- Worm wheel of the first stage in a hand-driven tilt gear. It turns the shaft on which it sits.
- Driving worm: hardened steel, three starts, right-hand, normal module 2, 20 degree pressure angle, 26 mm pitch diameter. Its axis crosses at 90 degrees, 33.56 mm away.
- Ratio: 20 to 3.
- Shaft: 13.92 mm square. Datum is the face of a thrust bearing (20 × 35 mm) against which the wheel sits. The square ends 19 mm from that face and the worm's axis crosses at 10 mm.
- An M12 nut with a 24 mm washer pushes the wheel towards the bearing to take up the shaft's end play.
- Loads: 33 Nm of torque, and up to 9.6 kN of shaft thrust passing through the wheel from washer to bearing.
- Free radius round the shaft: 25 mm. Runs in mineral oil.
- 120 needed a year.

Two jobs set this wheel: teeth that slide on hardened steel, and a body that passes 9.6 kN endways. Aluminium bronze CuAl10 suits both. Under the washer the thrust gives 9,600 / 256 mm² = 37 MPa.

The ratio asks for 20 teeth, which puts the pitch radius at 20.6 mm. Tooth force is then 33 / 0.0206 = 1.6 kN. I hollow the rim and wrap the teeth round the worm, so that they touch along lines instead of at points. The rim's outer radius is 23.2 mm, inside the 25 mm allowed.

The wheel is 20 mm wide, centred on the worm. That is 1 mm past the end of the square, so the nut always presses on the wheel and never on the shaft. The 14 mm square hole slides with 0.08 mm of play and needs no key.

The blank is turned, the square broached, and the teeth cut last with 0.2 mm of backlash.

The part in build123d (millimetres):

```python
"""Tilt wheel."""

from math import acos, asin, atan2, cos, degrees, hypot, pi, radians, sin, sqrt, tan
from typing import NamedTuple
from build123d import *

STANDING = (Align.CENTER, Align.CENTER, Align.MIN)


class Gearing(NamedTuple):
    """A right-hand worm and its wheel: normal module, 20 degrees pressure angle; throat is the depth of the rim's hollow, if it has one."""
    module: float
    starts: int
    teeth: int
    worm_d: float
    worm_length: float
    width: float
    backlash: float
    throat: float = 0.6
    helix = property(lambda g: degrees(asin(g.starts * g.module / g.worm_d)))
    pitch = property(lambda g: pi * g.module / cos(radians(g.helix)))
    lead = property(lambda g: g.starts * g.pitch)
    radius = property(lambda g: g.teeth * g.pitch / (2 * pi))
    rim = property(lambda g: g.radius + g.module + g.throat)
    centres = property(lambda g: g.radius + g.worm_d / 2)
    worm_tip_d = property(lambda g: g.worm_d + 2 * g.module)
    worm_root_d = property(lambda g: g.worm_d - 2.5 * g.module)

    def root(g, z):
        """Radius of the wheel's root, z from its middle."""
        return g.centres - sqrt((g.worm_d / 2 + 1.25 * g.module) ** 2 - z ** 2)


def polar(r, angle, *z):
    return (r * cos(radians(angle)), r * sin(radians(angle)), *z)


INPUT = Gearing(module=2, starts=3, teeth=20, worm_d=26, worm_length=32, width=20, backlash=0.2)
WHEEL_SQUARE = 14


def flank(g, r, z, side):
    """The point at radius r and height z that the worm's thread leaves on one side of a gap, as it rolls through."""
    def swept(a):
        w = g.centres - r * cos(a)
        thread = g.lead * atan2(z, w) / (2 * pi) + side * (g.pitch / 4 + g.backlash / 2 - (hypot(w, z) - g.worm_d / 2) * tan(radians(20)))
        return side * (a - (r * sin(a) - thread) / g.radius)
    reach = acos(g.root(z) / r)
    return polar(r, side * degrees(max(swept(reach * k / 60) for k in range(-60, 61))), z)


def tooth_gap(g, z):
    """Section of the gap between two teeth, z from the wheel's middle, where it is an involute."""
    radii = [g.root(z) + (g.rim + 0.3 - g.root(z)) * (k / 6) ** 1.5 for k in range(7)]
    a, b = (Edge.make_spline([flank(g, r, z, side) for r in radii], parameters=list(range(7))) for side in (-1, 1))
    return Wire([a, Edge.make_line(a @ 1, b @ 1), b, Edge.make_line(b @ 0, a @ 0)])


def toothed(g):
    """The throated wheel of a gearing, from z = 0, with a tooth on +x halfway up. Its teeth wrap the worm and touch it along lines."""
    sections = [tooth_gap(g, k * (g.width + 1) / 8) for k in range(-4, 5)]
    with BuildPart(mode=Mode.PRIVATE) as wheel:
        with BuildSketch(Plane.XZ):
            Rectangle(g.rim, g.width, align=Align.MIN)
            with Locations((g.centres, g.width / 2)):
                Circle(g.worm_d / 2 - g.module, mode=Mode.SUBTRACT)
        revolve(axis=Axis.Z)
        with PolarLocations(0, g.teeth, 180 / g.teeth):
            add(Pos(Z=g.width / 2) * Solid.make_loft(sections), mode=Mode.SUBTRACT)
    return wheel.part


with BuildPart() as wheel:
    add(toothed(INPUT))
    Box(WHEEL_SQUARE, WHEEL_SQUARE, INPUT.width, align=STANDING, mode=Mode.SUBTRACT)

result = wheel.part
```
